A switch box stands on a bridge-shaped bracket above an actuator, and a foot at each end joins the bracket to the actuator. Take the actuator's top face and its upright drive shaft as datum. The top has M5 threads 40 mm out from the shaft and 15 mm to either side. The bracket's leg is upright, 54 mm wide, with its outer face 51.25 mm from the shaft. It has M6 threads 16 mm to either side, 16 mm above the top.

Customers mix makes of actuator. Allow the M5 threads to lie 2.5 mm nearer or farther, and the bracket to stand up to 10 mm higher for a longer shaft. A position cap of 20.2 mm radius turns on the shaft and must stay clear. The foot carries half the box's weight, outdoors. With two per actuator, we need 10,000 a year.

Adjustment in two directions suits a plain angle with slots in both limbs. It is stamped from 2 mm stainless 304 and bent once, which is quick at 10,000 a year, and painted black.

The sole is 22 mm long and points inward under the bracket. Its notched edge stays 32 mm from the shaft, 12 mm clear of the position cap. Two slots, 5.5 mm wide, let the M5 threads lie 2.5 mm either way. They start 8 mm from the heel, beyond the bend, so a washer lies flat.

The upright limb is 33.5 mm high and lies against the outside of the bracket's leg, where a spanner reaches the M6 bolts. Its two slots are 6.6 mm wide and allow 10 mm of height. With this actuator the bolts sit at their lower ends, so all of that is available for longer shafts. The foot is as wide as the bracket, 54 mm.

The model, in CadQuery:

```python
"""Bracket foot, about the middle of its heel: on the actuator's top, 53.25 mm from the shaft, with X pointing away from the shaft."""

import cadquery as cq

CLEAR = {4: 4.5, 5: 5.5, 6: 6.6, 8: 9, 10: 11, 12: 13.5}
TOP_HOLES = (80, 30)  # VDI/VDE 3845, with a shaft 20 high and a slot 4 x 4
SHEET = 2
BRACKET_W = 54
BRACKET_L = 102.5
FOOT_L, FOOT_H, LEG_BOLT_Y, LEG_BOLT_Z, LEG_SLOT, FOOT_SLOT, NOTCH_R, NOTCH_H = 22, 33.5, 16, 16, 10, 5, 10, 5

FOOT_X = BRACKET_L / 2 + SHEET
FOOT_BOLT = TOP_HOLES[0] / 2 - FOOT_X

p = (
    cq.Workplane("XZ")
    .moveTo(-FOOT_L, 0)
    .lineTo(-2 * SHEET, 0)
    .tangentArcPoint((0, 2 * SHEET), relative=False)
    .lineTo(0, FOOT_H)
    .lineTo(-SHEET, FOOT_H)
    .lineTo(-SHEET, 2 * SHEET)
    .tangentArcPoint((-2 * SHEET, SHEET), relative=False)
    .lineTo(-FOOT_L, SHEET)
    .close()
    .extrude(BRACKET_W / 2, both=True)
)

foot_slots = (
    cq.Workplane("XY")
    .pushPoints([(FOOT_BOLT, TOP_HOLES[1] / 2), (FOOT_BOLT, -TOP_HOLES[1] / 2)])
    .slot2D(FOOT_SLOT + CLEAR[5], CLEAR[5])
    .extrude(SHEET)
)
notch = cq.Workplane("XY").center(NOTCH_H - FOOT_L - NOTCH_R, 0).circle(NOTCH_R).extrude(SHEET)

# height slots
leg_slots = (
    cq.Workplane("YZ")
    .pushPoints([(y, LEG_BOLT_Z + LEG_SLOT / 2) for y in (-LEG_BOLT_Y, LEG_BOLT_Y)])
    .slot2D(LEG_SLOT + CLEAR[6], CLEAR[6], 90)
    .extrude(-SHEET)
)

result = p.cut(foot_slots).cut(notch).cut(leg_slots)
```
